We need the pin on which a robot's wheel arm swings, 6° down and 1.5° up, all day on shop floors. It turns in two flanged dry bushes of 16 mm bore, each 12 long, pressed into a post from both sides.

Take the outer bush's face as datum. The inner bush's face is 32 mm inboard. The arm is a 4 mm plate whose near side lies 6 mm outboard, with a 16.2 mm hole on the pin's axis and four 5.5 mm holes on a 30 mm circle.

When someone tips the robot onto one wheel, the pin sees 310 N upward, 34 mm outboard of the datum, and 630 N fore and aft, 8 mm outboard. The arm must come off for repair from the wheel's side, with little end play. 2,000 a year.

The pin has to be fixed to the arm and run in the bushes, so journal and flange are turned as one piece from C45, which gives the bushes a smooth steel surface.

The journal is 15.96 mm for running clearance. At the middle of the outer bush the two loads give 12.4 and 8.8 N·m, together 15.2 N·m, or 38 MPa in a 16 mm bar. That is low for this steel.

The flange is 40 mm across and fills the 6 mm between bush and arm. It bears on the bush's flange, and its four M5 threads take screws through the arm. A 4 mm long spigot centres the plate, so the screws only clamp.

At the inboard end a 15.2 mm groove takes a standard 16 mm circlip, which leaves about 0.2 mm of end play. With the circlip off, pin and arm pull out together.

The part in CadQuery (millimetres):

```python
"""Pivot pin. z runs from its inboard end toward the arm; the outer bush's face lies at z = 36.

PIVOT_X (the post's middle) and MOTOR_X (the arm's near side) are measured from the robot's middle.
"""

import cadquery as cq

MOTOR_X = 127
MOTOR_BRACKET_T = 4
PIVOT_X = 105
PIVOT_POST = 30
PIVOT_D = 16
PIVOT_PCD = 30
PIVOT_BUSH = (18, 12, 24, 1)  # ISO 3547: outside, length, flange, its thickness

BREAK = 0.4
PIN_END, PIN_PLAY = 4, 0.2
PIN_X, PIN_JOURNAL = PIVOT_X - PIVOT_POST / 2 - PIVOT_BUSH[3] - PIN_END, PIN_END + PIVOT_POST + 2 * PIVOT_BUSH[3]
PIN_GROOVE = (15.2, PIN_END - PIN_PLAY - 1, PIN_END - PIN_PLAY + 0.1)  # DIN 471

# Journal
part = cq.Workplane("XY").circle((PIVOT_D - 0.04) / 2).extrude(PIN_JOURNAL)
part = part.faces("<Z").edges().chamfer(BREAK)

# Flange with its fixing holes
part = part.faces(">Z").workplane().circle(40 / 2).extrude(MOTOR_X - PIN_X - PIN_JOURNAL)
part = part.edges(cq.selectors.RadiusNthSelector(-1)).chamfer(BREAK)
part = part.faces(">Z").workplane().polarArray(PIVOT_PCD / 2, 45, 360, 4).hole(5)

# Spigot in the motor bracket
part = (
    part.union(
        cq.Workplane("XY", origin=(0, 0, MOTOR_X - PIN_X))
        .circle(PIVOT_D / 2)
        .extrude(MOTOR_BRACKET_T)
        .faces(">Z")
        .edges()
        .chamfer(BREAK)
    )
)

# Circlip groove
d, low, high = PIN_GROOVE
groove = cq.Workplane("XY", origin=(0, 0, low)).circle((PIVOT_D + 4) / 2).circle(d / 2).extrude(high - low)

result = part.cut(groove)
```
